The bracket of a trolley's storage bin is screwed to the front of an aluminium column. I don't want those screws to carry the weight in shear, so give the bracket something to stand on.

Datum: the lower edge of the bracket's upright leg, on the column's centre line. The leg is 76 mm wide and 6.35 thick. It lies in a shallow channel in the column, 78 mm wide and 2 deep. The wall behind the channel is 6 mm thick and may be tapped. Below the leg the channel is free for 80 mm.

Bin, contents and bracket weigh about 9 kg. With a 3 g jolt that makes 265 N downward. The part should also set the bracket's height while the fitter drives its screws. 120 a year.

A small plate screwed into the channel just below the leg is enough, since its top edge is the ledge. I cut it by laser from DC01, 64 × 28 mm and 2.66 thick. It sits 7 mm clear of each side of the channel, so its position depends only on its screws.

The straight part of the top edge is 56 mm long. Even with the leg's edge broken by 0.3 mm, 265 N over 56 × 2.36 mm is 2 MPa, which neither steel edge notices.

Three M4 screws share the load at under 90 N each. An M4 × 8 leaves 5.3 mm of thread in the 6 mm wall and does not come out behind it. I set the middle hole 10 mm above the outer two, so that the plate is held on a triangle and cannot rock. The 4.5 mm holes let the fitter level it before tightening. Rounded corners and powder coating suit a surface that is wiped.

The part in OpenSCAD (millimetres):

```openscad
// Bracket rest. The origin is the middle of its back, 14 mm below the leg's lower edge; y points up, z out of the channel.

$fn = 96;

eps = 0.01;

clearance_m4 = 4.5;

// a plate in the channel, which the bin's bracket stands on
rest = [64, 28, 2.66];
rest_radius = 4;
rest_screws = [[-18, -4], [0, 6], [18, -4]];

module oblong(length, width, radius) {
    offset(r = radius)
        square([length - 2 * radius, width - 2 * radius], center = true);
}

// A flat blank with its holes, all of diameter d.
module cut_plate(size, radius, holes, d) {
    difference() {
        linear_extrude(size.z)
            oblong(size.x, size.y, radius);
        for (at = holes)
            translate([at.x, at.y, -eps])
                cylinder(d = d, h = size.z + 2 * eps);
    }
}

cut_plate(rest, rest_radius, rest_screws, clearance_m4);
```
